- Closes the access opening above the left main leg's bolts on a drone.
- Datum: centre of the opening.
- Opening in the upper skin: 90 mm across the body, 78 mm fore and aft, with 10 mm corners.
- Skin: 1.5 mm carbon sandwich. Near the opening it falls about 10 mm aft and 7 mm outboard per 110–120 mm, with a bow of about 0.5 mm.
- M4 threads under the skin at (±54, ±31).
- Airflow at 180 km/h: about 20 N of suction.
- Rain, sun and repeated removal.
- 6 a year.

Suction is only 20 N, 5 N a screw, so fit and handling decide this piece. It lies on top of the skin and must follow its slope and slight bow to keep water out. At six a year I sinter it from PA12: the curve comes straight from the skin's shape, without a tool.

The cover is 2.4 mm thick and overlaps the opening by 16 mm all round, which makes it 122 x 110 mm. That leaves 7 mm of material outside the screw centres. A 0.1 mm gap under it takes a film of sealant.

Four 4.5 mm holes stand square to the surface, so the button heads sit flat. The edge stands proud of the skin by its thickness, a small drag penalty in return for a plain opening without a recessed rim. Paint protects the nylon from sun.

The part in CadQuery (millimetres):

```python
"""Left leg cover, where it lies on the aircraft: x to its left from the centre line, y aft from the nose, z up from the floor. The opening's centre is at x 877, y 1993."""

import math
import cadquery as cq

SKIN = 1.5  # sandwich: 160 g twill at 45 degrees each side of 1.2 foam, 0.75 kg/m2; glass plies replace the core at edges and screws
BOND = 0.15
NUT_PLATE_D = 18
LAP = 0.1  # between sheets that lie on each other
CLEAR = {3: 3.4, 4: 4.5, 5: 5.5, 6: 6.6, 8: 9}  # ISO 273 medium
JOINT_X, WING_TIP_X = 1300, 3510
BODY_ROWS = [
    (0, 0, 2900, 790, 960, 298, 238),
    (100, 64, 2894, 791, 960, 296, 232),
    (200, 215, 2874, 797, 962, 288, 217),
    (350, 495, 2820, 826, 967, 256, 199),
    (520, 835, 2730, 878, 974, 200, 181),
    (705, 1150, 2618, 930, 981, 144, 165),
    (900, 1400, 2525, 967, 986, 101, 137),
    (1100, 1590, 2488, 984, 988, 69, 92),
    (JOINT_X, 1735, 2535, 990, 990, 56, 56),
]  # NACA four-digit thickness
WING_ROWS = [BODY_ROWS[-1], (WING_TIP_X, 3170, 3788, 1102, 1156, 32, 32)]  # 5 degrees of washout trim the tailless wing
LEG_HATCH_AT, LEG_HATCH, LEG_HATCH_SCREW_Y, LEG_COVER_T = (877, 1993), (90, 78), 31, 2.4  # over each main leg's bolts
COVER_LAP = 16


def lerp(a, b, f):
    return a + (b - a) * f


def spaced(a, b, n):
    return [lerp(a, b, k / n) for k in range(n + 1)]


def fair(xs, ys, first, last):
    """A draughtsman's spline through the points, with the given slopes at its ends."""
    n = len(xs) - 1
    h = [b - a for a, b in zip(xs, xs[1:])]
    d = [(b - a) / w for a, b, w in zip(ys, ys[1:], h)]
    m = [first, *d[1:], last]
    for _ in range(40):
        for i in range(1, n):
            m[i] = (3 * (h[i] * d[i - 1] + h[i - 1] * d[i]) - h[i] * m[i - 1] - h[i - 1] * m[i + 1]) / (2 * (h[i - 1] + h[i]))

    def value(x):
        i = sum(knot <= x for knot in xs[1:-1])
        t = (x - xs[i]) / h[i]
        return (1 + 2 * t) * (1 - t) ** 2 * ys[i] + t * t * (3 - 2 * t) * ys[i + 1] + h[i] * t * (1 - t) * ((1 - t) * m[i] - t * m[i + 1])

    return value


def slopes(a, b):
    return [(q - p) / (b[0] - a[0]) for p, q in zip(a[1:], b[1:])]


def naca(u):
    """Share of the full thickness at u squared of the chord."""
    return 2.969 * u - 1.26 * u**2 - 3.516 * u**4 + 2.843 * u**6 - 1.036 * u**8


places, *columns = zip(*BODY_ROWS)
BODY = [fair(places, column, 0, last) for column, last in zip(columns, slopes(*WING_ROWS))]


def outer(x, u):
    """The point on top of the body at x; u runs from nose to tail."""
    nose, tail, z0, z1, up, _ = [curve(x) for curve in BODY]
    return x, lerp(nose, tail, u * u), lerp(z0, z1, u * u) + up * naca(u) + lerp(LAP, SKIN + BOND / 2, u * u)


def normal(x, u):
    p = cq.Vector(*outer(x + 0.01, u)) - cq.Vector(*outer(x - 0.01, u))
    q = cq.Vector(*outer(x, u + 1e-5)) - cq.Vector(*outer(x, u - 1e-5))
    return p.cross(q).normalized()


def point(x, u, depth):
    """The same, at a depth under the surface."""
    _, ny, nz = normal(x, u).toTuple()
    _, y, z = outer(x, u)
    share = depth / (ny * ny + nz * nz)
    return cq.Vector(x, y - ny * share, z - nz * share)


def u_at(x, y):
    """Where the section reaches this y."""
    nose, tail = BODY[0](x), BODY[1](x)
    return math.sqrt(max(y - nose, 0) / (tail - nose))


def section(x, y0, y1, depth):
    points = [point(x, u, depth) for u in spaced(u_at(x, y0), u_at(x, y1), 20)]
    return cq.Edge.makeSpline(points, parameters=list(range(len(points))))


def shell(places, y0, y1, outside, inside):
    """The sheet between two depths, lofted through the sections at these places."""
    wires = []
    for x in places:
        top, under = section(x, y0, y1, outside), section(x, y0, y1, inside)
        wires.append(
            cq.Wire.assembleEdges(
                [
                    top,
                    cq.Edge.makeLine(top.endPoint(), under.endPoint()),
                    under,
                    cq.Edge.makeLine(under.startPoint(), top.startPoint()),
                ]
            )
        )
    return cq.Workplane(obj=cq.Solid.makeLoft(wires))


LEG_HATCH_SCREWS = [(LEG_HATCH_AT[0] + a * (LEG_HATCH[0] + NUT_PLATE_D) / 2, LEG_HATCH_AT[1] + b * LEG_HATCH_SCREW_Y) for a in (1, -1) for b in (1, -1)]

(x, y), (width, length) = LEG_HATCH_AT, LEG_HATCH
outline = (
    cq.Workplane("XY", origin=(x, y, 0))
    .rect(width + 2 * COVER_LAP, length + 2 * COVER_LAP)
    .extrude(1500)
    .edges("|Z")
    .fillet(10)
)
cover = shell(spaced(x - width, x + width, 6), y - length, y + length, -LAP - LEG_COVER_T, -LAP).intersect(outline)

# Holes square to the curved sheet
for screw_x, screw_y in LEG_HATCH_SCREWS:
    u = u_at(screw_x, screw_y)
    spot = cq.Plane(origin=outer(screw_x, u), normal=normal(screw_x, u))
    cover = cover.cut(cq.Workplane(spot).circle(CLEAR[4] / 2).extrude(5, both=True))

result = cover
```
